This piston drives the rod of a double-acting cylinder with a 40 mm bore. Take its rear face as zero, positive toward the rod.

The 12 mm rod ends in a shoulder and a 10.9 mm long M8 x 1 spigot, whose thread is locked and sealed with anaerobic compound. A split guide band, 37 mm inside, 39.8 mm outside and 2 mm wide, belongs behind a two-way seal for a 32 mm groove, 3.6 mm wide. Each face holds a buffer ring, 16.4 x 27.9 mm and 2.8 mm thick, with a 0.45 mm bead round its outside, on the 0.95 mm that go in first; it must stand 1 mm proud.

When parked, the piston faces a rear wall at -1 mm with a 13 mm recess, 2.5 mm deep, and a 1.5 mm corner radius to the bore. Air enters from the bore's side between 0.2 and 1.7 mm.

Pressure reaches 10 bar and either buffer may strike with 3.8 kN. Every millimetre of length counts. Make 5,000 a year.

Length decides the layout. Three 1.1 mm lands, a 2.2 mm band groove and a 4 mm seal groove add up to 9.5 mm. The rim is 39.4 mm, so the band and not the metal meets the bore.

That length alone would give the rod 8.5 mm of thread. A 12 mm hub, 2.5 mm long, extends it to 11 mm and sits in the recess of the rear wall. A 12 mm pilot, 1 mm deep, centres the rod on its shoulder.

The buffer grooves are 1.8 mm deep, which leaves the rings 1 mm proud. A 0.5 mm undercut at the bottom holds each bead.

The rear rim has a 0.8 mm chamfer. It lets air from the side reach the rear face and clears the corner radius, which a sharp rim would touch after 0.4 mm of buffer travel.

I turn it from 6061-T6, with rim, ring grooves, pilot and thread in one chucking so that they run true. The undercut face grooves are milled.

The model, in CadQuery:

```python
"""Piston. Z = 0 at the rear face"""

import cadquery as cq

BORE = 40
ROD_D = 12
SPIGOT_THREAD = 8
PISTON_D = 39.4  # clears the bore on the thinnest guide band
PISTON_L = 9.5
PISTON_REAR_CHAMFER = 0.8  # clears the radius round the floor, and lets the air in behind the piston
PISTON_LAND = 1.1
PILOT_DEPTH = 1
HUB_D, HUB_L = 12, 2.5  # gives the rod's thread a full diameter of grip
BAND_GROOVE_D, BAND_GROOVE_W = 37, 2.2
SEAL_GROOVE_D, SEAL_GROOVE_W = 32, 4
BAND_GROOVE_Z = PISTON_LAND
SEAL_GROOVE_Z = PISTON_L - PISTON_LAND - SEAL_GROOVE_W
FACE_GROOVE_ID, FACE_GROOVE_OD, FACE_GROOVE_DEPTH = 15.4, 28, 1.8
UNDERCUT, UNDERCUT_W = 0.5, 1  # holds the buffer's bead
CHAMFER = 0.3


def revolved(points):
    """A closed outline of (radius, z) in the XZ plane, revolved about Z."""
    return cq.Workplane("XZ").polyline(points).close().revolve(360, (0, 0, 0), (0, 1, 0))


inner, outer = FACE_GROOVE_ID / 2, FACE_GROOVE_OD / 2
piston = (
    cq.Workplane("XY")
    .circle(PISTON_D / 2)
    .extrude(PISTON_L)
    .faces("<Z").edges().chamfer(PISTON_REAR_CHAMFER)
    .faces(">Z").edges().chamfer(CHAMFER)
    .union(cq.Workplane("XY").circle(HUB_D / 2).extrude(-HUB_L))
)

# Grooves for the guide band and the seal
for z, root_d, width in ((BAND_GROOVE_Z, BAND_GROOVE_D, BAND_GROOVE_W), (SEAL_GROOVE_Z, SEAL_GROOVE_D, SEAL_GROOVE_W)):
    piston = piston.cut(
        cq.Workplane("XY", origin=(0, 0, z)).circle(BORE / 2).circle(root_d / 2).extrude(width)
    )

# Undercut face grooves for the buffers
groove = revolved([
    (inner, 0), (outer + CHAMFER, 0), (outer, CHAMFER), (outer, FACE_GROOVE_DEPTH - UNDERCUT_W),
    (outer + UNDERCUT, FACE_GROOVE_DEPTH - UNDERCUT_W), (outer + UNDERCUT, FACE_GROOVE_DEPTH),
    (inner, FACE_GROOVE_DEPTH)])
piston = piston.cut(groove).cut(groove.mirror("XY", (0, 0, PISTON_L / 2)))

# Thread and pilot for the rod
piston = piston.cut(revolved([
    (0, -HUB_L), (SPIGOT_THREAD / 2, -HUB_L), (SPIGOT_THREAD / 2, PISTON_L - PILOT_DEPTH),
    (ROD_D / 2, PISTON_L - PILOT_DEPTH), (ROD_D / 2, PISTON_L - CHAMFER), (ROD_D / 2 + CHAMFER, PISTON_L),
    (0, PISTON_L)]))

result = piston
```
